Job: pass a spring's force to the outer ring of a spindle bearing, and limit how far that ring can be pushed back. 1,500 a year.

All lengths start at the ring's inner face.

- The bearing ring is 22 mm outside and slides in a steel bore of 22.014 mm; this part slides in the same bore.
- A fixed web with a 14 mm hole crosses the bore at 24 mm.
- The spring, 21 mm outside and 17 mm inside, stands against the web. It is 17 mm long when fitted and gives about 50 N.
- If the shaft lifts, the ring may move 0.15 mm before it meets a hard stop.
- A 13 mm shaft turns inside at 51,600 rpm and must not be touched.
- The bearing is greased for life, and there is room here for a reserve. Fore-vacuum, warm.

The part creeps to and fro in a steel bore with hardly any lubrication, so it is bronze, CuSn12, which does not gall on steel. It is round throughout and is turned in one piece.

A head 21.95 mm across and 7 mm long slides in the bore with 0.03 mm of play on the radius. Its far face takes the spring, which leaves the 17 mm the spring needs below the web.

From the head a tube, 16.5 mm outside, runs up through the spring and keeps it central. It ends at 23.85 mm, so it meets the web after exactly 0.15 mm. The stop and the spring guide are thus one feature.

The bore is 14 mm, 0.5 mm clear of the shaft all round. At the bearing end it opens to 19 mm for 2.5 mm, which holds about 0.38 cm³ of grease against the balls. The remaining rim presses only on the outer ring.

The model, in FreeCAD:

```python
"""Sliding sleeve."""

import FreeCAD as App
import Part
from FreeCAD import Vector

EDGE = 0.5  # chamfer on turned edges
BEARING_Z = (79, 116)
BEARING_R = 11
BEARING_W = 6
WAIST = (BEARING_Z[0] + BEARING_W, BEARING_Z[1])
GREASE_R = 9.5
THROAT_R = 7
END_PLAY = 0.15
SLIDER, SLIDER_R, GUIDE_R, WEB_Z = 7, BEARING_R - 0.025, 8.25, 109
GUIDE_END = WEB_Z - WAIST[0] - END_PLAY
SLIDING = ([(BEARING_R - EDGE, 0), (SLIDER_R, EDGE), (SLIDER_R, SLIDER), (GUIDE_R, SLIDER), (GUIDE_R, GUIDE_END - 1), (GUIDE_R - 0.25, GUIDE_END)],
           [(GREASE_R, 0), (GREASE_R, 2.5), (THROAT_R, 2.5), (THROAT_R, GUIDE_END)])


def turned(outside, inside):
    points = [Vector(r, 0, z) for r, z in outside + inside[::-1]]
    profile = Part.Face(Part.makePolygon(points + points[:1]))
    return profile.revolve(Vector(0, 0, 0), Vector(0, 0, 1), 360)


result = turned(*SLIDING)
Part.show(result)
```
